This lid closes a diesel tank and the dry gap round it; both are air tested at 35 kPa. Datum: the bulkhead's rear face on the centreline, x forward, y left, in mm. The outer side walls stand 1,140 apart, and the front end's lip starts at x = 3,378. The inner tank is 1,080 wide inside, with ends at x = 152 and 3,348. Its six baffles, at x = 600, 1,050, 1,490, 1,930, 2,370 and 2,805, each have four upward tabs, 60 wide, 5 thick and 5 high, at y = ±120 and ±360. Pipe fittings, 60 or more outside, need 52.5 clear at (1,570, −470), (1,420, −470), (1,180, −505) and (72, −100), vents need 102 at (2,125, −420) and (72, 300), and 24 mm spigots enter at (1,520, 470) and (1,400, 470). Yearly need: 300.

Air pressure decides this plate. Clamped only at the tank's sides, a 5 mm strip across 1,080 mm would see 0.035 × 1,080² / 12 / 4.17 = 816 MPa. The baffles have to hold it down.

So the deck has 24 slots of 8 × 64 mm, in which the tabs end flush and are welded from above. Slots of 5.4 × 60.4 mm, 0.2 mm clear all round, would be too tight: six welded baffles cannot be held to 0.2 mm over 2,205 mm, and the lid would not drop over all 24 tabs. The larger slots leave 2 mm at each end of a tab and 1.5 mm at each face, to which a welding jig can set the baffles, and the weld fills the gap. The longest bay is then 543 mm, and the strip stress 206 MPa against a yield of 235. That takes each baffle as a continuous support. The tabs hold only 60 mm in every 240, so the plate can yield locally beside them; wholly yielded, the strip still bears 16 × 235 × 5² / 4 / 543² = 0.080 MPa, 2.3 times the test. The most heavily loaded tab holds 0.035 × 489 × 240 = 4.1 kN, or 14 MPa over its 60 × 5 mm.

The plate is 3,378 × 1,140 mm of mild steel, laser cut in one piece with every opening. The 52.5 mm holes are narrower than the pipe fittings, which therefore stand on the plate. The two 24.4 mm holes locate the spigots.

The part in CadQuery (millimetres):

```python
"""Tank deck. x = 0 lies 300 mm behind the brief's datum, the bulkhead's rear face; z = 0 is the plate's upper face."""

import cadquery as cq

NPT_2 = 60.3
NPT_4 = 114.3
TANK_X1 = 3730
TANK_T = 5
TANK_WEB = 575  # outer face of the side channels' webs
TANK_IN = TANK_WEB - TANK_T
TANK_END_SET = 12  # the ends lie this far inside the channels
TANK_END_LIP = 40
BULKHEAD_X = 300  # behind it lies the open bay for the load cables
DECK_X1 = TANK_X1 - TANK_END_SET - TANK_END_LIP
INNER_T = 5
BAFFLE_X = (900, 1350, 1790, 2230, 2670, 3105)
BAFFLE_TAB, BAFFLE_TAB_Y, TAB_GAP = 60, (-360, -120, 120, 360), (1.5, 2)  # welded in slots of the deck, with these gaps at each face and each end
RISER_WALL = 3.9
DIP_SPIGOT_D, SPIGOT_PLAY = 24, 0.4
FILL_AT, GAUGE_AT, VENT_AT, LEAK_AT = (1870, -470), (1720, -470), (1480, -505), (372, -100)
RELIEF_AT = ((2425, -420), (372, 300))  # emergency vents of the inner and the outer tank
DIP_AT = ((1820, 470), (1700, 470))  # fuel supply and return

deck = (
    cq.Workplane("XY")
    .moveTo((BULKHEAD_X + DECK_X1) / 2, 0)
    .rect(DECK_X1 - BULKHEAD_X, 2 * TANK_IN)
    .extrude(-TANK_T)
    .pushPoints([FILL_AT, VENT_AT, GAUGE_AT, LEAK_AT])
    .hole(NPT_2 - 2 * RISER_WALL)
    .pushPoints(RELIEF_AT)
    .hole(NPT_4 - 12)
    .pushPoints(DIP_AT)
    .hole(DIP_SPIGOT_D + SPIGOT_PLAY)
    .pushPoints([(x, y) for x in BAFFLE_X for y in BAFFLE_TAB_Y])
    .rect(INNER_T + 2 * TAB_GAP[0], BAFFLE_TAB + 2 * TAB_GAP[1])
    .cutBlind(-TANK_T)
)

result = deck
```
